- Anchors one lock of a 9-way D socket in a moulded plastic body, and gives a removable post its thread.
- Datum: flange front. Two steel flanges, 1.0 thick together, have a hexagonal hole, 3.7 across flats with 0.25 corners. The piece must hold them together.
- The post has a 4-40 UNC stud, 4.75 long, with a plain neck of 0.65. It is unscrewed at times and sees up to 0.3 N m.
- Pull from a cable: 50 N forwards.
- Soft plastic is moulded round everything behind the flange; none may enter the thread. The boss there is 7.2 across and ends 7.0 behind the datum.
- The socket's back shell passes 3.2 from the axis. From 2.0 behind the datum on, foil 0.1 thick is wrapped round it.
- 400,000 a year.

Riveting needs a soft metal and the post a sound thread; brass gives both. The nut is headed, drilled, tapped and nickel plated.

A hexagonal shank fills the flanges' hole and stops it turning with the post. In front, a thin lip is rolled out to 4.7 x 0.3, against a 4.4 barrel behind, so one piece clamps both flanges. The lip is also the post's seat.

The barrel's last 1.8 mm is enlarged to 5.6. Plastic closes in front of this head, and 50 N over its 9.4 mm² ring is 5.3 MPa. A head of 5.6 still clears the back shell by 0.4, and the foil on it by 0.3, and leaves 0.8 of plastic round it.

The thread runs from 0.5 to 5.4 behind the datum, deeper than the stud reaches. Behind it 0.6 mm of plain 2.3 bore is left, in which a pin of the body's mould seals.

CAD program (FreeCAD, mm):

```python
"""Rivet nut."""

import math

import FreeCAD as App
import Part
from FreeCAD import Vector

THREAD_D = 2.845
TAP_DRILL = 2.3
SHEET = 0.5
RIVET_FLATS, RIVET_HOLE_R, RIVET_RIM_D, RIVET_RIM_H, RIVET_MOUTH_D = 3.7, 0.25, 4.7, 0.3, 2.9
RIVET_D, RIVET_END, RIVET_THREAD_END, ANCHOR_D, ANCHOR_L = 4.4, 6, 5.4, 5.6, 1.8


def rivet_hole(depth):
    """A hexagon, which keeps the rivet nut from turning."""
    corner_r = RIVET_FLATS / 2 / math.cos(math.radians(30))
    corners = [
        Vector(corner_r * math.cos(math.radians(a)), corner_r * math.sin(math.radians(a)), 0)
        for a in range(0, 360, 60)
    ]
    hexagon = Part.Face(Part.makePolygon(corners + corners[:1])).extrude(Vector(0, 0, -depth))
    upright = [e for e in hexagon.Edges if e.BoundBox.ZLength > depth / 2]
    return hexagon.makeFillet(RIVET_HOLE_R, upright)


def rivet_back():
    """A rivet nut behind the flanges: its barrel, and the head that anchors the socket in the body's boss."""
    end = Vector(0, 0, -RIVET_END)
    barrel = Part.makeCylinder(RIVET_D / 2, RIVET_END - 2 * SHEET, end)
    anchor = Part.makeCylinder(ANCHOR_D / 2, ANCHOR_L, end)
    return barrel.fuse(anchor)


shank = rivet_hole(2 * SHEET)
lip_d = RIVET_RIM_D
lip_h = RIVET_RIM_H
lip = Part.makeCylinder(lip_d / 2, lip_h)

top = Vector(0, 0, lip_h)
down = Vector(0, 0, -1)
drill = Part.makeCylinder(TAP_DRILL / 2, lip_h + RIVET_END, top, down)
thread = Part.makeCylinder(THREAD_D / 2, lip_h + RIVET_THREAD_END, top, down)
mouth = Part.makeCylinder(RIVET_MOUTH_D / 2, lip_h + SHEET, top, down)

nut = rivet_back().multiFuse([shank, lip])
nut = nut.cut(drill).cut(thread).cut(mouth).removeSplitter()

result = nut
Part.show(result)
```
